At the back of a hospital cart sits a small supply socket that is used only when the battery is dead. For the rest of its life it needs shutting against splashes and disinfectant wipes, by something staff can take off without a tool.

- The socket's round flange is 13.8 mm in diameter and stands 2 mm proud of a flat acrylic panel. Its outer edge is chamfered by 0.5 mm.
- The socket's mouth is 6.3 mm wide and 10 mm deep, with a 2.45 mm pin in its middle that ends 1 mm below the flange's face.
- Free panel round the socket's centre: 19 mm to one side, 31 mm to the other (a switch begins there), 13 mm above and below.
- It must hold by itself through daily wiping, and come off with gloved fingers.
- It should stand no more than 6 mm off the panel, as the cart backs up to a charger.
- Quantity: 500 a year.

The flange and the mouth are all there is to hold on to, so the cover should be elastic. It grips both. Silicone stretches, keeps its spring and stands disinfectant. It is pressed in a simple mould that parts at the flat back.

The pocket is 13.5 mm across on a 13.8 flange, a stretch of about 2%. It is 2.2 deep for a flange 2 high, so the back still reaches the panel. Over the flange, 1.8 mm of rubber remains of the 4 mm thickness.

The flange's grip alone is too weak for daily wiping. Silicone of about 2 MPa, stretched so little, presses with 0.03 MPa at most on the 65 mm² of straight rim; with a friction of 0.5 the cover would come off at 1 N, and a cloth drags with several. A moulding tolerance of 0.2 mm can also take most of the 0.3 mm of stretch. So a hollow stem in the middle of the pocket, 6.9 mm outside, 3.8 mm inside and 6 mm long, squeezes into the socket's mouth round the pin.

Squeezed by 0.6 mm, the stem presses with about 0.13 MPa on 107 mm² of the mouth's wall and holds with about 7 N. If the moulding takes 0.2 mm of the squeeze, 4 N are left. A cloth that drags with 5 N across the top, 4 mm up, tips the cover about its long edge 8 mm away, and so pulls at the stem with 2.5 N. Rubber yields but keeps its volume, so the bore is wide enough for the stem's section of 26.1 mm² to fit the 26.5 mm² between mouth and pin. An ordinary barrel socket isn't airtight, so the air ahead of the stem gets out at the back. The stem stands 3.8 mm out of the cover's flat back; a hole with a pin in it, in the mould's core, forms it. Its tip is chamfered by 0.4 mm to find the mouth.

A round cap would give fingers nothing to lift. I make it oblong, 34 x 16, which leaves an end of about 10 mm on either side of the pocket to peel it by. The sides taper 2° to leave the mould, and the upper edge is rounded by 1 mm so that a cloth slides over it. It has no tether, so it can be lost.

CAD program (CadQuery, mm):

```python
"""Socket cover. It grips the socket's flange and mouth, and is peeled off by its ends."""

import cadquery as cq

INLET_COVER = (34, 16, 2)
INLET_COVER_T = 4
INLET_FLANGE = 13.8  # flange diameter
INLET_FLANGE_H = 2  # flange height
INLET_STEM = (6.9, 3.8, 6)  # squeezes into the socket's 6.3 mouth, round its pin: outside, bore, length


def oblong(width, length, radius):
    return cq.Sketch().rect(width, length).vertices().fillet(radius)


cover = (
    cq.Workplane("XY")
    .placeSketch(oblong(*INLET_COVER))
    .extrude(INLET_COVER_T, taper=2)
    .faces(">Z")
    .edges()
    .fillet(1)
)
flange = cq.Workplane("XY").circle(INLET_FLANGE / 2 - 0.15).extrude(INLET_FLANGE_H + 0.2)
outside, bore, length = INLET_STEM
stem = (
    cq.Workplane("XY", origin=(0, 0, INLET_FLANGE_H + 0.2))
    .circle(outside / 2)
    .circle(bore / 2)
    .extrude(-length)
    .faces("<Z")
    .edges()
    .chamfer(0.4)  # leads the stem into the mouth and over the pin
)

result = cover.cut(flange).union(stem)
```
